This part closes the drive end of a 105 mm square servo motor, carries its front bearing and bolts it to the machine. 5,000 a year. Stations run rearward from the flange face.

- Machine: pilot 95 j6, 3.5 high; four 10 mm holes on a 115 circle, M8 bolts and 16 mm washers fitted from behind. A 60 mm hub turns right up to station 0.
- Shaft seal 24 x 40 x 7. Before it goes in, an opened shaft ring needs a 36 mm way through.
- Bearing 52 x 15, front face at station 14, held both ways; 830 N radial.
- Housing: 105 square, face at station 46, bore 87, 4.3 deep, with an O-ring in its face.
- Four M6 tie rods on a 102 circle, on the diagonals, entering 10 mm; 5 kN each.
- Coil ends fill radius 26 to 38 from station 37 rearward.
- Dust, splashes, gearbox oil outside; stay within 120 square.

The part joins a thick flange to a thin-walled bearing hub. Gravity die casting in A356 suits the roughly 10 mm flange, which would tend to trap pores in a pressure die. Four slides form the outside, so the waist and the fins come without machining.

The neck is 81 mm across. It leaves over 8 mm beside each bolt washer.

The seal sits at stations 2.5 to 9.5 and its boss ends at station 2, so a hub runs clear. Behind the seal a 36 mm throat passes the opened ring. The bearing rests on a shoulder at station 14, and a groove at station 29 takes a 52 x 2 retaining ring.

A 5 mm web carries the hub, with eight ribs on each side, staggered. The hub ends at station 35, ahead of the coils. The spigot is turned to 86.98 mm, which centres the bearing in the housing within 0.02 mm of play. Lugs at the corners take the tie rods' threads.

The model, in build123d:

```python
"""Front shield."""

from functools import cache
from math import hypot, radians, sqrt, tan
from build123d import *

HALF = 52.5  # 105 square, over flange and fins
HOUSING_AT = 46
SHIELD_STOCK = 1
LEAD_IN = 0.5
QUARTERS = (0, 90, 180, 270)
DIAGONALS = (45, 135, 225, 315)
FIN_PITCH, FIN_T, INNER_FINS = 6, 2.6, 5
FIN_FIELD = 21.2  # to the outer face of the two thick fins
GROOVE_W, GROOVE_FLOOR = FIN_PITCH - FIN_T, 47.5
THICK_FIN_IN = INNER_FINS * FIN_PITCH / 2 + GROOVE_W / 2
SLOT_OUT = 29.8
SLOT_FLOOR = 43.5
LIP_OUT, CHANNEL_FLAT = 35, 59.2  # a channel's flat is measured along the diagonal
LIP_FOOT = CHANNEL_FLAT * sqrt(2) - LIP_OUT
ROD_CIRCLE_R = 51
ROD_THREAD = 6
LUG_FOOT = [(20, 20), (SLOT_FLOOR, 20), (SLOT_FLOOR, LIP_OUT), (LIP_OUT, SLOT_FLOOR), (20, SLOT_FLOOR)]  # the slots' floors at a shield's corner
SPIGOT_D = 87
SPIGOT_L = 4
SPIGOT_PLAY = 0.02
ROOM_R = 41  # round the coil ends
FLANGE_T, FLANGE_CORNER_R, FLANGE_EDGE = 10, 69, 1
PILOT_D, PILOT_H, PILOT_RING_R = 95, 3.5, 43
RECESS_AT = 2  # all that is fixed inside the pilot stays this far behind the shaft's shoulder, and so clear of a hub
BOLT_CIRCLE_R, BOLT_HOLE, BOLT_SEAT_AT = 57.5, 10, 9.6
BOLT_SEAT_D = 16.5  # for an ISO 7089 M8 washer, 16 across
NECK_R, NECK_FLARE_AT, NECK_RING_AT = 40.5, 28, 39
FRONT_FIN_LOW, FRONT_FIN_HIGH, FRONT_FIN_KNEE_AT, FRONT_FIN_EDGE = 49.6, 52.3, 40, 0.8
SEAM_W, SEAM_H = 1, 0.2  # the ridge that two slides leave where they meet
FRONT_FIN_GROWTH = 0.15  # a side, so that the tips fill
FRONT_LUG_TIP, FRONT_LUG_SLOPE, ROD_TAP_L = 2, 24, 14
ROD_RELIEF_D, ROD_RELIEF_L = 6.4, 1.2  # clears a rod's neck, so that its collar seats
SEAL_D = 40
SEAL_W = 7
SEAL_THROAT_D = 36  # lets the opened retaining ring through
SEAL_AT = RECESS_AT + LEAD_IN
SEAL_END_AT = SEAL_AT + SEAL_W
FRONT_BEARING = (25, 52, 15)  # 6205
FRONT_BEARING_AT, FRONT_HUB_R, FRONT_HUB_END_AT, FRONT_WEB = 14, 30, 35, (8, 13)
FRONT_RELIEF_D, FRONT_RELIEF_AT = 46, 11.5  # clears the inner ring and its retaining ring
BORE_GROOVE_D = 55
BORE_GROOVE_W = 2.15
RIB_T, NECK_WALL = 3.5, 6


def lean(length, angle):
    """How far a face that leans by angle moves over length."""
    return length * tan(radians(angle))


def outline(corners):
    """A face through corners (x, y) or (x, y, radius), counter-clockwise."""
    with BuildSketch(mode=Mode.PRIVATE) as plan:
        with BuildLine():
            Polyline(*[c[:2] for c in corners], close=True)
        make_face()
        for x, y, radius in (c for c in corners if len(c) == 3):
            fillet(plan.vertices().sort_by_distance((x, y, 0))[0], radius)
    face = plan.face()
    return face if face.normal_at().Z > 0 else -face


def turned(corners, arc=360):
    """A body of revolution about z, from its corners (r, z) or (r, z, radius)."""
    with BuildPart(mode=Mode.PRIVATE) as body:
        revolve(Plane.XZ * outline(corners), Axis.Z, arc)
    return body.part


def tube(inner_d, outer_d, z0, z1):
    return turned([(inner_d / 2, z0), (outer_d / 2, z0), (outer_d / 2, z1), (inner_d / 2, z1)])


def drafted(corners, z0, z1, angle):
    """A prism on corners at z0, whose sides lean in by angle toward z1."""
    with BuildPart(mode=Mode.PRIVATE) as body:
        extrude(Plane.XY.offset(z0) * outline(corners), amount=z1 - z0)
        draft(body.faces().filter_by(lambda f: abs(f.normal_at().Z) < 0.5), Plane((0, 0, z0), z_dir=(0, 0, z1 - z0)), angle)
    return body.part


def oblong(x0, x1, y0, y1):
    return [(x0, y0), (x1, y0), (x1, y1), (x0, y1)]


def round_axis(shape, angles):
    return [shape.rotate(Axis.Z, angle, transform=True) for angle in angles]


def fin_places():
    """Middle and thickness of the seven fins of one side, at their tips on the housing."""
    thick = [(side * (THICK_FIN_IN + FIN_FIELD) / 2, FIN_FIELD - THICK_FIN_IN) for side in (-1, 1)]
    return thick + [((k - (INNER_FINS - 1) / 2) * FIN_PITCH, FIN_T) for k in range(INNER_FINS)]


def lug_corners(tip_in=0.0):
    """A shield's corner, which continues the housing's channel; tip_in drafts its two lips for a slide."""
    half = [(SLOT_FLOOR - 10, SLOT_OUT - 3 * tip_in), (HALF, SLOT_OUT + tip_in), (HALF, LIP_OUT - tip_in), (LIP_FOOT, LIP_OUT, 0.6)]
    return half + [(y, x, *radius) for x, y, *radius in half[::-1]]


def spigot(d, length, z, way, play=SPIGOT_PLAY):
    """Corners (r, z) of a spigot that stands on a face at z along way, from its root to its chamfered end."""
    r = (d - play) / 2
    return [(r, z), (r, z + way * (length - LEAD_IN)), (r - LEAD_IN, z + way * length)]


def flange_side():
    """Corners (r, z) of the machined flange face and pilot, from the pilot's end outward."""
    r = PILOT_D / 2
    return [(PILOT_RING_R - 1, -PILOT_H), (r - LEAD_IN, -PILOT_H), (r, LEAD_IN - PILOT_H), (r, 0), (FLANGE_CORNER_R + 1, 0)]


def seal_bore():
    r = SEAL_D / 2
    return [(r + 1, SEAL_AT - 1), (r, SEAL_AT), (r, SEAL_END_AT), (SEAL_THROAT_D / 2, SEAL_END_AT), (SEAL_THROAT_D / 2, FRONT_RELIEF_AT + 1)]


def front_bearing_bore():
    r = FRONT_BEARING[1] / 2
    return [(r + 1.5, FRONT_HUB_END_AT + 0.5), (r, FRONT_HUB_END_AT - 1), (r, FRONT_BEARING_AT), (FRONT_RELIEF_D / 2, FRONT_BEARING_AT),
            (FRONT_RELIEF_D / 2, FRONT_RELIEF_AT), (SEAL_THROAT_D / 2 - 1, FRONT_RELIEF_AT)]


@cache
def front_shield_casting():
    face, back = -SHIELD_STOCK, HOUSING_AT + SHIELD_STOCK
    pilot_end, spigot_end = -PILOT_H - SHIELD_STOCK, HOUSING_AT + SPIGOT_L + SHIELD_STOCK
    web0, web1 = FRONT_WEB
    seal_r, throat_r, relief_r, seat_r = (d / 2 - SHIELD_STOCK for d in (SEAL_D, SEAL_THROAT_D, FRONT_RELIEF_D, FRONT_BEARING[1]))
    neck_in, boss_r, seal_floor = NECK_R - NECK_WALL, SEAL_D / 2 + 4, SEAL_END_AT - SHIELD_STOCK
    with BuildPart() as shield:
        # Flange: a square with its corners cut round; its back is drafted for the slides
        with BuildSketch(Plane.XY.offset(face)):
            Rectangle(2 * HALF, 2 * HALF)
            Circle(FLANGE_CORNER_R, mode=Mode.INTERSECT)
        extrude(amount=2 * FLANGE_T)
        add(turned([(0, face), (2 * HALF, face), (2 * HALF, FLANGE_T - lean(2 * HALF - BOLT_CIRCLE_R, 1.2)),
                    (0, FLANGE_T + lean(BOLT_CIRCLE_R, 1.2))]), mode=Mode.INTERSECT)
        fillet([e for e in shield.edges() if e.bounding_box().min.Z > FLANGE_T / 2 and hypot((e @ 0.5).X, (e @ 0.5).Y) > 50], FLANGE_EDGE)
        # Pilot, neck and spigot
        add(turned([(0, pilot_end), (PILOT_D / 2 + SHIELD_STOCK, pilot_end), (PILOT_D / 2 + SHIELD_STOCK + 0.15, face), (NECK_R, 1), (NECK_R, NECK_FLARE_AT),
                    (GROOVE_FLOOR, NECK_RING_AT), (GROOVE_FLOOR, back), (SPIGOT_D / 2 + SHIELD_STOCK + 0.15, back),
                    (SPIGOT_D / 2 + SHIELD_STOCK, spigot_end), (0, spigot_end)]))
        # Fins, rising toward the housing; the thin ones have rounded tips
        with BuildPart(mode=Mode.PRIVATE) as fins:
            root, grow = 30, lean(HALF - 30, 1)
            for x, t in fin_places():
                tip = t / 2 + FRONT_FIN_GROWTH
                extrude(Plane.XY.offset(FLANGE_T / 2) * outline([(x - tip - grow, root), (x + tip + grow, root), (x + tip, HALF), (x - tip, HALF)]), amount=back - FLANGE_T / 2)
            extrude(Plane.YZ * outline([(0, 0), (FRONT_FIN_LOW - 0.9, 0), (FRONT_FIN_HIGH, FRONT_FIN_KNEE_AT), (FRONT_FIN_HIGH, back), (0, back)]),
                    amount=HALF, both=True, mode=Mode.INTERSECT)
            fillet([e for e in fins.edges() if e.bounding_box().min.Y > GROOVE_FLOOR and e.bounding_box().size.Z > 1 and abs(e.center().X) < THICK_FIN_IN - 1], FRONT_FIN_EDGE)
        add(round_axis(fins.part, QUARTERS))
        # Lugs for the tie rods, bevelled toward their lips
        with BuildPart(mode=Mode.PRIVATE) as lug:
            extrude([Plane.XY.offset(back) * outline(c) for c in (lug_corners(tip_in=0.1), LUG_FOOT)], amount=NECK_FLARE_AT - back)
            tip = HOUSING_AT - FRONT_LUG_TIP
            for plane in (Plane.XZ, Plane.YZ):
                extrude(plane * outline([(0, tip - lean(HALF, FRONT_LUG_SLOPE)), (HALF + 5, tip + lean(5, FRONT_LUG_SLOPE)), (HALF + 5, back + 1), (0, back + 1)]),
                        amount=2 * HALF, both=True, mode=Mode.INTERSECT)
        add(round_axis(lug.part, QUARTERS))
        # Seams along the diagonals, on the neck and across the lugs
        lug_front = tip - lean(HALF - CHANNEL_FLAT / sqrt(2), FRONT_LUG_SLOPE)
        for r, z0, z1 in ((NECK_R, FLANGE_T, NECK_FLARE_AT + 1), (CHANNEL_FLAT, lug_front + 0.3, back)):
            with BuildSketch(Plane.XY.offset(z0)):
                add(round_axis(outline([(r - SEAM_H, -SEAM_W), (r + SEAM_H, 0), (r - SEAM_H, SEAM_W)]), DIAGONALS))
            extrude(amount=z1 - z0)
        # Recess in the pilot, cored bore, and the room for the coil ends round the bearing hub
        add(turned([(0, pilot_end), (PILOT_RING_R, pilot_end), (PILOT_RING_R - 0.4, RECESS_AT, 1), (neck_in, RECESS_AT, 1), (neck_in - 0.6, web0, 1.5), (boss_r + 0.6, web0, 1.5),
                    (boss_r, RECESS_AT), (seal_r, RECESS_AT), (seal_r - 0.4, seal_floor), (throat_r - 0.2, seal_floor), (throat_r, FRONT_RELIEF_AT + SHIELD_STOCK),
                    (relief_r - 0.2, FRONT_RELIEF_AT + SHIELD_STOCK), (relief_r, FRONT_BEARING_AT + SHIELD_STOCK), (seat_r - 0.5, FRONT_BEARING_AT + SHIELD_STOCK),
                    (seat_r + 0.2, FRONT_HUB_END_AT), (FRONT_HUB_R - 0.3, FRONT_HUB_END_AT, 1), (FRONT_HUB_R + 0.5, web1, 1.5), (neck_in - 0.2, web1, 1.5),
                    (neck_in + 0.4, NECK_FLARE_AT + 1), (ROOM_R - 0.5, NECK_FLARE_AT + 7), (ROOM_R, spigot_end), (0, spigot_end)]), mode=Mode.SUBTRACT)
        # Ribs, staggered on the two sides of the web
        add(round_axis(drafted(oblong(FRONT_HUB_R - 2, neck_in + 2.5, -RIB_T / 2 - 0.4, RIB_T / 2 + 0.4), web1 - 1, NECK_FLARE_AT - 3, 2), range(0, 360, 45)))
        add(round_axis(drafted(oblong(boss_r - 1, neck_in + 1, -RIB_T / 2 - 0.2, RIB_T / 2 + 0.2), web0 + 1, RECESS_AT + 1, 2.5), [22.5 + 45 * k for k in range(8)]))
    return shield.part


far, groove_at = FLANGE_CORNER_R + 1, FRONT_BEARING_AT + FRONT_BEARING[2]
with BuildPart() as shield:
    add(front_shield_casting())
    add(turned([*flange_side(), (far, -6), (PILOT_RING_R - 1, -6)]), mode=Mode.SUBTRACT)
    add(turned([(0, SEAL_AT - 1), *seal_bore(), (0, FRONT_RELIEF_AT + 1)]), mode=Mode.SUBTRACT)
    add(turned([(0, FRONT_HUB_END_AT + 0.5), *front_bearing_bore(), (0, FRONT_RELIEF_AT)]), mode=Mode.SUBTRACT)
    add(tube(0, BORE_GROOVE_D, groove_at, groove_at + BORE_GROOVE_W), mode=Mode.SUBTRACT)
    add(turned([(far, HOUSING_AT), *spigot(SPIGOT_D, SPIGOT_L, HOUSING_AT, 1), (ROOM_R - 1, HOUSING_AT + SPIGOT_L), (ROOM_R - 1, 60), (far, 60)]), mode=Mode.SUBTRACT)
    with Locations((0, 0, BOLT_SEAT_AT)), PolarLocations(BOLT_CIRCLE_R, 4, 45):
        Cylinder(BOLT_SEAT_D / 2, 2, align=(Align.CENTER, Align.CENTER, Align.MIN), mode=Mode.SUBTRACT)
        Cylinder(BOLT_HOLE / 2, FLANGE_T + 1, align=(Align.CENTER, Align.CENTER, Align.MAX), mode=Mode.SUBTRACT)
    with Locations((0, 0, HOUSING_AT)), PolarLocations(ROD_CIRCLE_R, 4, 45):
        CounterBoreHole(ROD_THREAD / 2, ROD_RELIEF_D / 2, ROD_RELIEF_L, ROD_TAP_L)

result = shield.part
```
